- Job: ties the two floor rails of a welding positioner into one rigid, permanent base.
- Rails: 80 mm square tubes lying parallel, inner faces 680 mm apart, undersides 10 mm and tops 90 mm above the floor.
- Load: the tilt drive acts on one rail only, about a level axis square to the rails: 740 N m in use, 1,130 N m when it's forced at a stop. Assume that one member may have to pass all of it to the other rail.
- Room: work swings overhead, so stay below 140 mm from the floor.
- Surroundings: weld spatter, grinding dust, forklift knocks.
- Needed: 600 a year.

The load is twist, so the section should be closed. An 80 × 80 × 3 mm square tube in S235 sees 1,130 N m/(2 × 77² × 3 mm³) = 32 MPa. An open channel of the same wall would be far softer.

The tube matches the rails' height, so it lies flush with them, and its top stays at 90 mm, well under the swinging work.

It's sawn square to 680 mm, which needs no tooling. Once both ends are welded shut, hot gas would blow through the last bit of seam. A 6 mm hole in the middle of the lower wall lets it out, and faces down, away from dust and spatter.

The model, in CadQuery:

```python
"""Cross member. The origin is the tube's middle, 50 mm above the floor; X runs from rail to rail, Z up."""

import cadquery as cq

TUBE = 80
RAIL_WALL, RAIL_CORNER = 3, 5
TRACK = 760
CROSS_L = TRACK - TUBE
VENT_D = 6  # lets the welding gas out of a closed tube


def tube(length, wall, corner):
    inside = TUBE - 2 * wall
    bore = cq.Workplane("YZ").rect(inside, inside).extrude(length / 2, both=True).edges("|X").fillet(corner - wall)
    return cq.Workplane("YZ").rect(TUBE, TUBE).extrude(length / 2, both=True).edges("|X").fillet(corner).cut(bore)


vent = cq.Workplane("XY", origin=(0, 0, -TUBE / 2)).circle(VENT_D / 2).extrude(2 * RAIL_WALL, both=True)

result = tube(CROSS_L, RAIL_WALL, RAIL_CORNER).cut(vent)
```
